One air supply has to be shared among four small cylinders on a robot's gripper frame. Design the block that does it.

It mounts on a 25 mm square rail with a groove along the middle of each side. The groove takes M5 slot nuts, whose thread starts 1.5 mm behind the rail's face; the groove's floor is 6.5 mm behind it. The face that the block sits on must stay free of screws, as its nuts can't be reached there.

One supply and four outlets, all M5 push-in fittings. The straight ones are 10 mm across flats, the supply's elbow is 11 mm wide, and a spanner has to reach each. Two tubes should leave each way along the rail. The fittings' own bore is 2.5 mm; don't throttle them further. 6 bar, 8 at most.

The robot carries it, so keep it small. 600 a year.

With no screw allowed under the block, it needs a lug that reaches down the rail's side to the next groove. Block and lug make an L-shaped section, so it is sawn from a 6063-T6 extrusion, 20 mm long, and drilled.

The lug is 6 mm thick and reaches 19 mm down, past the groove's centre at 12.5 mm. An M5 x 12 screw then ends 6 mm behind the rail's face: 4.5 mm in the nut and just short of the groove's floor.

The outlets lie two on each end face, 17 mm apart, which leaves 5.5 mm between the fittings' corners. Opposite outlets are drilled on one line and meet in the middle.

The supply enters above the lug. From there a single 3.8 mm gallery, 28 mm deep, crosses both lines. It is wider than the fittings' 2.5 mm bore, and because it is blind there is no plug to leak. The block stands 20 mm high, with the ports' axes 11 mm above the rail.

The model, in CadQuery:

```python
"""Manifold."""

from math import radians, tan
import cadquery as cq

RAIL = 25
CLEAR = {2: 2.4, 3: 3.4, 4: 4.5, 5: 5.5}
MANIFOLD_W, MANIFOLD_H, MANIFOLD_BACK, MANIFOLD_LUG, MANIFOLD_DROP = 20, 20, 17, 6, 19
MANIFOLD_PITCH, MANIFOLD_Z, PORT_THREAD = 17, 11, 6
MANIFOLD_FACE = RAIL / 2 + MANIFOLD_LUG


def point(d):
    """Length of a 118 degree drill's point."""
    return d / 2 / tan(radians(59))


def drilled(d, depth, thread=0, thread_depth=0):
    """A drilled hole from z = 0 down, with its point and the thread at its major diameter."""
    if thread:
        mouth = [(thread / 2, 0.5), (thread / 2, -thread_depth), (d / 2, -thread_depth)]
    else:
        mouth = [(d / 2, 0.5)]
    return (
        cq.Workplane("XZ")
        .polyline([(0, 0.5), *mouth, (d / 2, -depth), (0, -depth - point(d))])
        .close()
        .revolve(360, (0, 0, 0), (0, 1, 0))
        .val()
    )


def facing(origin, direction):
    return cq.Plane(origin=origin, normal=direction).location


MANIFOLD_GALLERY, GALLERY_DEEP = 3.8, MANIFOLD_FACE + MANIFOLD_PITCH / 2 + 1  # joins the five ports
MANIFOLD_OUTLETS = [
    facing((side * MANIFOLD_W / 2, y * MANIFOLD_PITCH / 2, MANIFOLD_Z), (side, 0, 0))
    for y in (-1, 1)
    for side in (-1, 1)
]
MANIFOLD_INLET = facing((0, MANIFOLD_FACE, MANIFOLD_Z), (0, 1, 0))

block = (
    cq.Workplane("YZ")
    .polyline([
        (-MANIFOLD_BACK, 0),
        (RAIL / 2, 0),
        (RAIL / 2, -MANIFOLD_DROP),
        (MANIFOLD_FACE, -MANIFOLD_DROP),
        (MANIFOLD_FACE, MANIFOLD_H),
        (-MANIFOLD_BACK, MANIFOLD_H),
    ])
    .close()
    .extrude(MANIFOLD_W / 2, both=True)
)
block = block.edges("|X").edges(">Z").fillet(3)
block = block.edges("|X").filter(lambda e: e.Center().z < 1).fillet(0.5)

outlet = drilled(4.2, MANIFOLD_W / 2 + 1, 5, PORT_THREAD)
for location in MANIFOLD_OUTLETS:
    block = block.cut(cq.Workplane(obj=outlet.moved(location)))

inlet = drilled(4.2, PORT_THREAD + 1.5, 5, PORT_THREAD)
gallery = drilled(MANIFOLD_GALLERY, GALLERY_DEEP)
for tool in (inlet, gallery):
    block = block.cut(cq.Workplane(obj=tool.moved(MANIFOLD_INLET)))

lug_hole = (
    cq.Workplane("XZ", origin=(0, MANIFOLD_FACE, -RAIL / 2))
    .circle(CLEAR[5] / 2)
    .extrude(MANIFOLD_LUG + 1)
)

result = block.cut(lug_hole)
```
